Twenty of these a year form lower rail ends of a one-unit CubeSat, sliding in a deployer's aluminium guides and standing on their end faces with up to 220 N at launch. The foot sits against a flat end plate and reaches 10 mm beyond it; from the plate, a 4.44 mm spigot on the foot's axis stands 3.7 mm into it, with two flats 1.8 mm from the axis that face the two outer sides. Those outer sides lie 4.25 mm from the axis, flush with the rail, and must be 8.5 mm wide with an edge radius of at least 1 mm and an end face of at least 6.5 mm square, while a housing wall stands 4.45 mm from the axis on each inner side. The foot must come off for service and must not turn.

The guides and the end-face rule nearly settle the outside: an 8.5 mm square, 10 mm long, with 1.1 mm edge radii and a 1 mm chamfer that leaves exactly 6.5 × 6.5 mm to stand on. The inner sides clear the housing by 0.2 mm.

A blind 4.5 mm bore, 4 mm deep, takes the spigot with 0.3 mm to spare at its end, so the foot seats on the plate and not on the spigot. A 0.3 mm lead-in helps it on.

Two M1.6 set screws enter the outer sides 2 mm from the plate and bear on the spigot's flats. They stop the foot turning and take up the 0.06 mm of play always the same way. Screws 2 mm long end 0.45 mm below the sliding faces.

The end face is the smallest section, 42 mm², so 220 N gives 5 MPa. I choose milled 7075, hard-anodised black, for sliding wear and against cold welding to the guides rather than for strength; the sizes hold after anodising.

The part in FreeCAD (millimetres):

```python
"""Bottom foot, drawn upside down: z = 0 lies on the end plate, the end face is on top, and the outer sides are -x and -y."""

import FreeCAD as App
import Part
from FreeCAD import Vector

RAIL = 8.5
RAIL_R = 1
END_CHAMFER = 1
LOW_FOOT = 10
SPIGOT_HOLE = 4.5
LOW_BORE_DEEP = 4
LOW_SET_SCREW = 2
LEAD_IN = 0.3


def bore(shape, points, into, d, depth, sink=0):
    """Holes from points on a face, with a 90 degree countersink of diameter sink."""
    for p in points:
        shape = shape.cut(Part.makeCylinder(d / 2, depth, Vector(*p), Vector(*into)))
        if sink:
            shape = shape.cut(Part.makeCone(sink / 2, d / 2, (sink - d) / 2, Vector(*p), Vector(*into)))
    return shape


height = LOW_FOOT
bore_deep = LOW_BORE_DEEP
screws_at = LOW_SET_SCREW

piece = Part.makeBox(RAIL, RAIL, height, Vector(-RAIL / 2, -RAIL / 2, 0))
corners = [e for e in piece.Edges if abs(e.CenterOfMass.z - height / 2) < 0.01]
piece = piece.makeFillet(RAIL_R + 0.1, corners)
piece = piece.makeChamfer(END_CHAMFER, [e for e in piece.Edges if e.CenterOfMass.z > height - 0.01])
piece = bore(piece, [(0, 0, 0)], (0, 0, 1), SPIGOT_HOLE, bore_deep, SPIGOT_HOLE + 2 * LEAD_IN)
piece = bore(piece, [(-RAIL / 2, 0, screws_at)], (1, 0, 0), 1.6, RAIL / 2)
piece = bore(piece, [(0, -RAIL / 2, screws_at)], (0, 1, 0), 1.6, RAIL / 2)

result = piece
Part.show(result)
```
